- Thin driven wheel in a servo's gear train. It passes its torque to a small pinion at its centre, and the two turn as one.
- Datum: the pinion's lower end, z = 0, on its axis.
- Driving gear: 10 teeth, module 0.3, 20°, profile shift +0.4, thinned by 0.015 mm, 9.6 mm away, from z −0.5 to 1.5.
- Ratio 5.4:1, with 0.05 mm of backlash.
- Central pinion: 12 teeth, module 0.3, 20°, shift +0.4, thinned by 0.015 mm. From z 0 to 1.0 its teeth are ground down to Ø3.7, and the wheel sits there.
- Torque at stall 0.12 N m, reversing; 3,660 rpm.
- Room: Ø16.8, z −0.1 to 1.2.
- Grease; 20,000 a year.

The ratio gives 54 teeth. A profile shift of −0.4 balances the driver's +0.4 and brings the tips to 16.56 mm, inside the 16.8 mm allowed.

The wheel is a flat disc 1.0 mm thick, as long as the pinion's ground seat. It is turned, broached and hobbed in 16MnCr5, then case-hardened.

A plain press fit on so short a seat would have to carry the torque by friction. Instead the centre is broached to the pinion's own tooth form. It is 0.02 mm tight on the ground tips and 0.005 mm on each flank, with 0.05 mm clear at the roots. At a mean radius of 1.7 mm, 0.12 N m is 70 N. The twelve teeth are about 0.3 mm high and, with the roots clear, bear over 0.25 mm of that; spread over them, it is some 23 MPa.

The teeth are thinned by 0.035 mm, which makes up the backlash and spares the smaller driver's teeth.

The part in CadQuery (millimetres):

```python
"""First wheel."""

from math import acos, cos, pi, radians, sin, tan
import cadquery as cq


class Teeth:
    def __init__(self, module, count, shift):
        self.module = module
        self.count = count
        self.shift = shift


PRESSURE_ANGLE = 20
FIRST_WHEEL = Teeth(0.3, 54, -0.4)
FIRST_PINION = Teeth(0.3, 12, 0.4)
PINION_THINNING, WHEEL_THINNING = 0.015, 0.035  # of each tooth: every stage still runs with its centres 0.07 off
TIP_CUT = 0.04  # off a pinion's diameter, which leaves its tips a land of a third of a module or more
STUB_TIGHT, STUB_FLANK_TIGHT = 0.02, 0.005  # a pinion's stub teeth are pressed into its wheel: on their ground tips, and on each flank
STUB_ROOT_GAP = 0.05
FIRST_WHEEL_T = 1.0
FIRST_STUB_D = 3.7


def polar(r, degrees):
    return r * cos(radians(degrees)), r * sin(radians(degrees))


def tip_d(gear):
    return gear.module * (gear.count + 2 + 2 * gear.shift) - (TIP_CUT if gear.shift > 0 else 0)


def root_d(gear):
    return gear.module * (gear.count - 2.5 + 2 * gear.shift)


def thinning(gear):
    return PINION_THINNING if gear.shift > 0 else WHEEL_THINNING


def foot_d(gear, socket=False):
    return root_d(gear) + (2 * STUB_ROOT_GAP if socket else 0)


def flank(gear, outside_d, socket=False):
    """Points up one involute flank, from the root to outside_d, as (radius, degrees from the tooth's middle). A socket is tight on the flanks and clear of the roots."""
    pressure = radians(PRESSURE_ANGLE)
    base = gear.module * gear.count / 2 * cos(pressure)
    half = (pi / 2 + 2 * gear.shift * tan(pressure) - thinning(gear) / gear.module) / gear.count + tan(pressure) - pressure - (STUB_FLANK_TIGHT / base if socket else 0)
    first = max(base, foot_d(gear, socket) / 2)
    radii = [first + (outside_d / 2 - first) * share for share in (0, 0.15, 0.4, 0.7, 1)]
    return [(r, (half - tan(acos(base / r)) + acos(base / r)) * 180 / pi) for r in radii]


def toothed(gear, outside_d, socket=False):
    """A gear's outline with a tooth on +x."""
    points = flank(gear, outside_d, socket)
    root, pitch = foot_d(gear, socket) / 2, 360 / gear.count
    (foot_r, foot), (tip_r, tip) = points[0], points[-1]
    outline = cq.Workplane("XY").moveTo(*polar(root, -foot))
    for middle in (k * pitch for k in range(gear.count)):
        if foot_r > root:
            outline = outline.lineTo(*polar(foot_r, middle - foot))
        outline = (
            outline.spline([polar(r, middle - angle) for r, angle in points[1:]], includeCurrent=True)
            .threePointArc(polar(tip_r, middle), polar(tip_r, middle + tip))
            .spline([polar(r, middle + angle) for r, angle in points[-2::-1]], includeCurrent=True)
        )
        if foot_r > root:
            outline = outline.lineTo(*polar(root, middle + foot))
        outline = outline.threePointArc(polar(root, middle + pitch / 2), polar(root, middle + pitch - foot))
    return outline.close()


def stub_socket(mate, stub_d):
    return toothed(mate, stub_d - STUB_TIGHT, socket=True)


gear = FIRST_WHEEL
thickness = FIRST_WHEEL_T
mate = FIRST_PINION
stub_d = FIRST_STUB_D

result = (
    toothed(gear, tip_d(gear))
    .extrude(thickness)
    .cut(stub_socket(mate, stub_d).extrude(thickness))
)
```
